The carriage of an underwater scanner needs its upper guide, which also takes the push of the lead screw. Positions are (forward, up) from the middle of the rail's section.

- The rail is 12 mm thick and 50 mm high, in anodised aluminium.
- The lead screw, 14 mm across, runs at (-20, 31). Its nut is 22 mm across and 30 mm long, with a cross hole 2 mm deep for a 5 mm peg.
- The carriage's plate is 70 mm long, with its back 10 mm forward. Two M5 countersunk screws come through it, 43 mm up and 26 mm either side of its middle.
- Behind the rail, its arms reach to a height of 13 mm, and a motor housing stands 37 mm back.
- Thrust is 100 N, with peaks of 250.
- Runs in seawater and silt, without grease. Six a year.

Without grease, the guide has to be its own bearing. Acetal slides wet on anodised aluminium and hardly swells, and a block of it can hold the nut as well. It is milled, as six a year pay for no mould.

The block is 70 mm long and 45 mm deep, from 16 to 52 mm up. That clears the arms by 3 mm and the motor housing by 2. A slot hooks 9 mm over the rail's upper edge, with 0.2 mm of play on both sides and above.

The nut's 22 mm seat is bored 30 mm deep from one end and stops on a shoulder; an 18 mm hole lets the screw through. About 4 mm of wall is left below and behind the seat and toward the slot. From above, an M5 thread takes a set screw whose tip stands in the nut's cross hole and stops it from turning. The shoulder takes the thrust one way; toward the seat's open end the tip alone holds the nut. There the peak of 250 N on 5 x 2 mm is 25 MPa, and acetal yields at about 65.

Two M5 threads, 13 mm deep, face the carriage.

The model, in build123d:

```python
"""Upper gib."""

from math import radians, tan
from build123d import *

METRIC = {3: (0.5, 3.4, 5.5, 2.5), 4: (0.7, 4.5, 7, 3), 5: (0.8, 5.5, 8.5, 4), 6: (1, 6.6, 10, 5), 8: (1.25, 9, 13, 6)}
LEAD_IN = 0.5
RAIL_Y = 300
RAIL_Z = 67
RAIL_H = 50
RAIL_T = 12
CARRIAGE_L = 70
SCREW_Y = 280
SCREW_Z = 98
SCREW_D = 14
NUT_D = 22
NUT_L = 30
GIB_FRONT, GIB_LOW, GIB_TOP, GIB_HOOK, GIB_PLAY, GIB_SCREW_X, GIB_SCREWS_Z = 310, 28, 119, 9, 0.2, 26, (35, 110)
DOWN = (Align.CENTER, Align.CENTER, Align.MAX)


def facing(at, way, x=None):
    """A place whose Z points along way."""
    return Location(Plane(at, x_dir=x, z_dir=way))


def bore(d, depth, lead_in=0):
    """A flat-bottomed hole down from each current location."""
    Cylinder(d / 2, depth, align=DOWN, mode=Mode.SUBTRACT)
    if lead_in:
        Cone(d / 2, d / 2 + lead_in, lead_in, align=DOWN, mode=Mode.SUBTRACT)


def drilled(d, depth):
    """A blind hole that ends in the drill's point."""
    bore(d, depth)
    with Locations((0, 0, -depth)):
        Cone(0, d / 2, d / 2 * tan(radians(20)), align=DOWN, mode=Mode.SUBTRACT)


def tapped(d, depth):
    """A blind thread; its tap drill goes three pitches deeper."""
    bore(d, depth)
    drilled(d - METRIC[d][0], depth + 3 * METRIC[d][0])


upper = True

front, edge, side = GIB_FRONT - RAIL_Y, RAIL_H / 2 + GIB_PLAY, 1 if upper else -1
back, far = (SCREW_Y - RAIL_Y - 15, GIB_TOP - RAIL_Z) if upper else (-14, RAIL_Z - GIB_LOW)
with BuildPart() as gib:
    with BuildSketch() as section:
        with Locations(((back + front) / 2, side * (far + RAIL_H / 2 - GIB_HOOK) / 2)):
            Rectangle(front - back, far - RAIL_H / 2 + GIB_HOOK)
        Rectangle(RAIL_T + 2 * GIB_PLAY, 2 * edge, mode=Mode.SUBTRACT)
    extrude(amount=CARRIAGE_L / 2, both=True)
    with Locations(*[facing((front, GIB_SCREWS_Z[upper] - RAIL_Z, s * GIB_SCREW_X), (1, 0, 0)) for s in (-1, 1)]):
        tapped(5, 13)
    if upper:
        with Locations((SCREW_Y - RAIL_Y, SCREW_Z - RAIL_Z, CARRIAGE_L / 2)):
            bore(NUT_D, NUT_L, LEAD_IN)
            bore(SCREW_D + 4, CARRIAGE_L)
        with Locations(facing((SCREW_Y - RAIL_Y, far, (CARRIAGE_L - NUT_L) / 2), (0, 1, 0))):
            bore(5, GIB_TOP - SCREW_Z)

result = gib.part
```
